Please design the fixed half of a finger latch for lift-off cabinet panels, 12,000 a year. It must go into the panel without tools or screws.

Datum: centre of the panel's cut-out, 43.4 along x by 23.2, with z inward from the outer face. The sheet is 1.21 thick plus 0.08 of paint on each side. Up to 5 may stand proud, and there is 20 of room behind the face.

It guides a slider 18.6 wide, from z 0.2 to 13.5, which two fingertips draw back along -x from the front. Ears on the slider, 21.8 wide, begin at x 18.9 and must be stopped after 7 of travel. From x -5 to 5 its flanks are recessed 1 deep, from z 1.25 inward. A spring 5 in diameter, on z 10.25, presses 3 to 6 N on the housing at x -10, in a channel 5.6 wide that is open from z 7 inward. Indoor use, painted steel around it.

At 12,000 a year a mould pays, and snap arms need a tough plastic, so this is PA6. A bezel 46 x 28 mm and 2 mm thick covers the edges of the cut-out. Behind it a cradle with a 1.6 mm floor holds the slider, with 0.2 mm play at each side and behind.

The cradle is open at both ends and 24 mm long. Its end, which the draft brings to x 11.9 at the ears, therefore stops the slider after 7 mm, and the same 24 x 19 mm window gives room for the fingers. A rib standing on the floor, 4.8 mm wide, seats the spring inside the slider's channel.

Two arms, 8 mm wide and 1.4 thick, hang from the floor and catch behind the sheet at z 1.55, which clears the 1.37 mm of painted steel. Their barbs overlap the edge by 0.7 mm. Over 12 mm of length that strains the nylon by about 1%, and the slider's recesses leave room for the bending. Low ribs along the long sides locate the housing in the cut-out. Only the arms need side cores.

The model, in FreeCAD:

```python
"""Latch housing. Bezel, and a cradle behind its window; x points to the panel's edge, z into the cabinet."""

import math

import FreeCAD as App
import Part
from FreeCAD import Vector

BEZEL = (46, 28)
BEZEL_H = 2
WINDOW = (24, 19)
LATCH_CUT = (43.4, 23.2)
LATCH_WALL = 1.6
LATCH_PLAY = 0.2
ARM_W = 8
ARM_T = 1.4
BARB = 0.7
BARB_Z = 1.55
NOSE_FACE = 7
SLIDER_BACK = 13.5
LATCH_SPRING_D = 5
LATCH_SEATS = (-10, 13)

X, Y, Z = Vector(1, 0, 0), Vector(0, 1, 0), Vector(0, 0, 1)


def tapered_box(dx, dy, height, taper):
    """Box centred on the z axis that narrows from z = 0 to height, which may be negative."""
    x, y, h = dx / 2, dy / 2, abs(height)
    inset = h * math.tan(math.radians(taper))
    wedge = Part.makeWedge(
        -x, 0, -y, -y + inset, -x + inset,
        x, h, y, y - inset, x - inset,
    )
    # a wedge narrows along y
    return wedge.rotated(Vector(), X, math.copysign(90, height))


(length, width), floor = WINDOW, SLIDER_BACK + LATCH_PLAY
inside, edge = width / 2, LATCH_CUT[1] / 2
outside = edge - 0.3

# the bezel's corner radius shrinks with its taper
bezel = tapered_box(*BEZEL, -BEZEL_H, 5)
corner_r = 1
front_r = corner_r - BEZEL_H * math.tan(math.radians(5))
for angle, sx, sy in [(0, 1, 1), (90, -1, 1), (180, -1, -1), (270, 1, -1)]:
    centre = Vector(sx * (BEZEL[0] / 2 - corner_r), sy * (BEZEL[1] / 2 - corner_r), -BEZEL_H)
    square = Part.makeBox(2 * corner_r, 2 * corner_r, BEZEL_H)
    corner = Part.makeCone(front_r, corner_r, BEZEL_H, Vector(), Z, 90)
    bezel = bezel.cut(square.rotated(Vector(), Z, angle).translated(centre))
    bezel = bezel.fuse(corner.rotated(Vector(), Z, angle).translated(centre))
bezel = bezel.removeSplitter()

housing = bezel.fuse(tapered_box(length, 2 * outside, floor + LATCH_WALL, 1))

# ribs locate it in the cut-out
rib_inside = inside + 0.2
rib_y = (rib_inside + outside) / 2
rib = tapered_box(LATCH_CUT[0] - 0.6, outside - rib_inside, 2, 1)
for y in (-rib_y, rib_y):
    housing = housing.fuse(rib.translated(Vector(0, y, 0)))
housing = housing.removeSplitter()
housing = housing.cut(
    Part.makeBox(ARM_W + 2, 2 * edge, floor, Vector(-(ARM_W + 2) / 2, -edge, 0))
)

# two arms hang from the floor and snap behind the coated sheet
profile = [
    (inside, BARB_Z),
    (edge + BARB, BARB_Z),
    (edge + BARB, BARB_Z + 0.5),
    (inside + ARM_T, BARB_Z + 4.5),
    (inside + ARM_T, floor),
    (inside, floor),
]
points = [Vector(-ARM_W / 2, y, z) for y, z in profile]
arm = Part.Face(Part.makePolygon(points + points[:1])).extrude(Vector(ARM_W, 0, 0))
housing = housing.fuse(arm).fuse(arm.mirror(Vector(), Y)).removeSplitter()

# the window narrows towards the floor
depth = floor + BEZEL_H
draft = 2 * depth * math.tan(math.radians(0.6))
window = tapered_box(length + draft, width + draft, depth, 0.6)
housing = housing.cut(window.translated(Vector(0, 0, -BEZEL_H)))

# spring seat
seat = tapered_box(LATCH_WALL, LATCH_SPRING_D - 0.2, NOSE_FACE + 0.5 - floor, 0.6)
seat = seat.translated(Vector(LATCH_SEATS[0] + 0.05 - LATCH_WALL / 2, 0, floor))
result = housing.fuse(seat).removeSplitter()
Part.show(result)
```
